- Holds a hot-oil hose port in a sheet-steel wall without letting the two touch.
- Datum: the wall's outer face and the port's axis. The wall has a 44 hole and two M4 threads, 29 above and below the axis.
- Port, outward: hexagon 36 across flats from 0 to 7, two of its flats level; then a round body of 32. A steel washer bears on the insulator at 14.
- The port is already welded to its pipe, so the insulator must go on, and come off, from outside over the body.
- Room: a radius of 44 round the axis.
- Loads: a filled hose of 3 kg on the port's end, at 63; a spanner's 30 N m (150 N on 200 mm), applied only when cold.
- Port at −25 to 200 °C; oil drips.
- 800 a year.

The material must insulate, stand 200 °C and oil, and still hold a hexagon against a spanner. PEEK does all of it. At 800 a year I turn it from rod and mill one pocket, and save a mould for a costly plastic.

It is a disc of 70 x 14 mm with a 32.2 mm bore that slides over the port's body. The pocket, 7 mm deep, faces the wall and takes the hexagon. The remaining 7 mm floor is held between hexagon and washer.

The pocket is a slot, 36.3 mm wide with round ends, because a round cutter can't leave a hexagon's sharp corners. Its straight sides are long enough for two whole flats. There 30 N m presses with about 30 MPa on average, 60 at the corners; cold PEEK takes about twice that.

Two screws, 58 mm apart, pass the torque to the wall. The hose's 30 N at 63 mm pries against the disc's lower rim, 64 mm below the upper screw, and so pulls that screw with only about 30 N.

CAD program (CadQuery, mm):

```python
"""Port insulator. Holds a hose port clear of the wall; the pocket, which faces the wall, takes its hexagon, and so the spanner's torque.
The wall's outer face lies on z = 14, and z points into the wall; the washer bears on z = 0."""

import math
import cadquery as cq


def bolt_circle(d, count, start=0):
    turns = [math.radians(start + 360 * k / count) for k in range(count)]
    return [(d / 2 * math.cos(a), d / 2 * math.sin(a)) for a in turns]


CLEAR = {3: 3.4, 4: 4.5, 5: 5.5, 6: 6.6, 8: 9}  # clearance holes, ISO 273 medium
LEAD_IN = 0.5  # chamfer of turned pieces
PORT_BODY_D = 32
PORT_FLATS = 36
INSULATOR_D = 70
INSULATOR_T = 14
INSULATOR_FLOOR = 7
INSULATOR_POCKET = (58, PORT_FLATS + 0.3)
INSULATOR_SCREWS = bolt_circle(58, 2, 90)
PORT_HEXAGON_L = INSULATOR_T - INSULATOR_FLOOR


def holes(body, d, spots):
    """Through holes along z."""
    return body.faces(">Z").workplane(origin=(0, 0, 0)).pushPoints(spots).hole(d)


insulator = (
    cq.Workplane("XY")
    .circle(INSULATOR_D / 2)
    .extrude(INSULATOR_T)
    .edges("%CIRCLE")
    .chamfer(LEAD_IN)
    .faces(">Z")
    .workplane(origin=(0, 0, 0))
    .hole(PORT_BODY_D + 0.2)
    .faces(">Z")
    .workplane(origin=(0, 0, 0))
    .slot2D(*INSULATOR_POCKET)
    .cutBlind(-PORT_HEXAGON_L)
)
insulator = holes(insulator, CLEAR[4], INSULATOR_SCREWS)

result = insulator
```
